Design the iron core of a three-phase alternator. It stands still; a magnet rotor turns inside it, 80.95 mm across and 30 mm long, with twelve poles of about 0.435 mWb. The magnets are already skewed by 10° along their length. Rated frequency is 139 Hz.

Taking the core's rear face as zero, the front half, from 15 to 30 mm, is shrunk into an aluminium bore of 119.9 mm. The rear half slides into a second bore of 120.1 mm during assembly, by hand and half blind.

The winding has 18 coils. Each spans 30° and has 19 turns of two 0.8 mm wires side by side. Allow 0.25 mm of insulation along the iron and a 1 mm wedge to close each opening. Braking loads the core with 26 N m. The air inside is damp and salty. We build 2,000 a year.

Eighteen coils have 36 sides, so 36 slots take one side each. Flux that alternates at 139 Hz calls for thin sheet: laminations of 0.35 mm M270-35A, stamped and interlocked in the die, about 86 to the 30 mm stack.

The bore is 82 mm, which leaves 0.52 mm of air a side. The teeth are parallel, 3.8 mm wide. Behind the slots 5.5 mm of yoke remain. It carries half a pole's flux: 0.2175 mWb / (5.5 × 30 mm²) = 1.3 T, below saturation. A slot has about 54 mm² for 19 mm² of copper, which leaves room for insulation and for laying the wires in by hand. Its mouth is 2.2 mm, wide enough for the wires one by one, while the tooth tips hold the wedge.

Because the magnets are skewed, the slots can run straight. The 120 mm rim is ground, with 30° chamfers at both ends, 1.5 mm long at the rear, to lead it into its bores. Epoxy paint protects the rest. The rear half of the rim stays free of paint, and the damp, salty air reaches it through 0.05 mm of play a side; bare, it can rust fast in its bore. So it gets a coat of waterproof grease before it slides in, but only once the front half is shrunk into its own bore, where grease would weaken the grip.

The part in FreeCAD (millimetres):

```python
"""Stator core."""

import math
import FreeCAD as App
import Part
from FreeCAD import Vector

STACK = 30
STATOR_D = 120
STATOR_BORE = 82
STACK_LEADS, STACK_LEAD_ANGLE = (1.5, 1), 30  # at its back and its front
SLOTS, TOOTH, SLOT_MOUTH, SLOT_IN, SLOT_OUT = 36, 3.8, 2.2, 42, 54.5
HALF_PITCH = math.pi / SLOTS
SLOT_ROUND = (SLOT_OUT * math.sin(HALF_PITCH) - TOOTH / 2) / (1 + math.sin(HALF_PITCH))


def half_section(corners):
    """Radius and height of what is revolved about Z."""
    points = [Vector(r, 0, z) for r, z in corners]
    return Part.Face(Part.makePolygon(points + points[:1]))


def lean(length, angle):
    return length * math.tan(math.radians(angle))


def slot_outline(inner):
    """A slot with a round bottom between parallel teeth, from the radius inner outward."""
    near = inner * math.tan(HALF_PITCH) - TOOTH / 2 / math.cos(HALF_PITCH)
    outer = SLOT_OUT - SLOT_ROUND - SLOT_ROUND * math.sin(HALF_PITCH)
    far = SLOT_ROUND * math.cos(HALF_PITCH)
    sides = Part.makePolygon([Vector(outer, far, 0), Vector(inner, near, 0), Vector(inner, -near, 0), Vector(outer, -far, 0)])
    bottom = Part.Arc(Vector(outer, -far, 0), Vector(SLOT_OUT, 0, 0), Vector(outer, far, 0)).toShape()
    return Part.Face(Part.Wire(sides.Edges + [bottom]))


def stator_rim():
    """Its chamfers lead it into its two bores; the rear half is greased against rust before it slides in."""
    rim, (back, front) = STATOR_D / 2, STACK_LEADS
    return [(rim - lean(back, STACK_LEAD_ANGLE), 0), (rim, back), (rim, STACK - front), (rim - lean(front, STACK_LEAD_ANGLE), STACK)]


section = half_section([(STATOR_BORE / 2, 0), *stator_rim(), (STATOR_BORE / 2, STACK)])
core = section.revolve(Vector(0, 0, 0), Vector(0, 0, 1), 360)

slot = slot_outline(SLOT_IN).extrude(Vector(0, 0, STACK))
mouth = Part.makeBox(4, SLOT_MOUTH, STACK, Vector(STATOR_BORE / 2 - 2, -SLOT_MOUTH / 2, 0))
slot = slot.fuse(mouth).removeSplitter().Solids[0]
slots = [slot.rotated(Vector(0, 0, 0), Vector(0, 0, 1), i * 360 / SLOTS) for i in range(SLOTS)]

result = core.cut(slots)
Part.show(result)
```
